Sprung arms keep the web tight in a labelling machine. This is the shaft that such an arm swings on. Lengths count from the outer face of the front bush, forward positive.

- Two plastic bushes, 10.03 mm bore and 10 mm long. The rear one's outer face is at −58 mm.
- In front, an aluminium arm 8 mm thick with a 10 mm reamed bore. It must never come loose.
- Behind, an aluminium lever 8 mm thick with a 10 mm bore, held by an M4 set screw. It has to come off, and must go back at the same angle to the arm.
- Arm and lever keep the shaft in place endways, with a few tenths of play.

Loads: up to 24 N across the shaft at +101 mm, from the arm's roller, and 2.1 N m of spring torque from lever to arm. It swings 40° at most, dry. Two to a machine, 400 a year.

One end is permanent and the other comes apart, so one 10 mm shaft gets two fits. Its front 8 mm are 10.04 mm, a press fit in the arm. The rest is 9.96 mm, which runs in the bushes and lets the lever slide on.

The rear 8 mm carry a flat about 1 mm deep for the set screw. The arm is pressed on in a jig that takes its angle from that flat, so the lever always returns to the same place.

The shaft is 74.4 mm long: 58 between the bushes' faces, two 8 mm seats and 0.4 mm of end play.

Bending at the front bush is 24 N × 101 mm / 98 mm³ = 25 MPa, easy for C45. It is turned between chuck and tailstock, and the flat is milled.

CAD program (build123d, mm):

```python
"""Pivot shaft. z runs forward along its axis; the outer face of the front bush, from which the brief counts, lies at z = 13."""

from build123d import *

MODULE_T = 12
PIVOT_D = 10
PIVOT_L = 44
ARM_T = 8
ARM_W = MODULE_T + 1.2
LEVER_T = 8
LEVER_W = -PIVOT_L - 1.2
CUT = Mode.SUBTRACT


def block(x0, x1, y0, y1, z0, z1, r=0, mode=Mode.ADD):
    """A box between these faces, its corners along z rounded by r."""
    with BuildSketch(Plane.XY.offset(z0)) as outline:
        with Locations(((x0 + x1) / 2, (y0 + y1) / 2)):
            RectangleRounded(abs(x1 - x0), abs(y1 - y0), r) if r else Rectangle(abs(x1 - x0), abs(y1 - y0))
    extrude(outline.sketch, amount=z1 - z0, mode=mode)


def turned(*corners, mode=Mode.ADD):
    """A body of revolution about z through corners (diameter, z), or (diameter, z, chamfer)."""
    points, outline = [Vector(c[0] / 2, c[1]) for c in corners], []
    for k, (corner, p) in enumerate(zip(corners, points)):
        outline += [p + (points[(k + s) % len(points)] - p).normalized() * corner[2] for s in (-1, 1)] if len(corner) > 2 else [p]
    with BuildSketch(Plane.XZ) as section:
        with BuildLine():
            Polyline(*outline, close=True)
        make_face()
    revolve(section.sketch, Axis.Z, mode=mode)


d, back, front = PIVOT_D - 0.04, LEVER_W - LEVER_T, ARM_W + ARM_T
with BuildPart() as shaft:
    turned((0, back), (d, back, 0.5), (d, ARM_W - 0.1), (PIVOT_D + 0.04, ARM_W), (PIVOT_D + 0.04, front, 0.5), (0, front))  # the front end is pressed into the arm, in a jig that clocks it by the flat
    block(PIVOT_D / 2 - 1, PIVOT_D, -PIVOT_D, PIVOT_D, back, LEVER_W, mode=CUT)

result = shaft.part
```
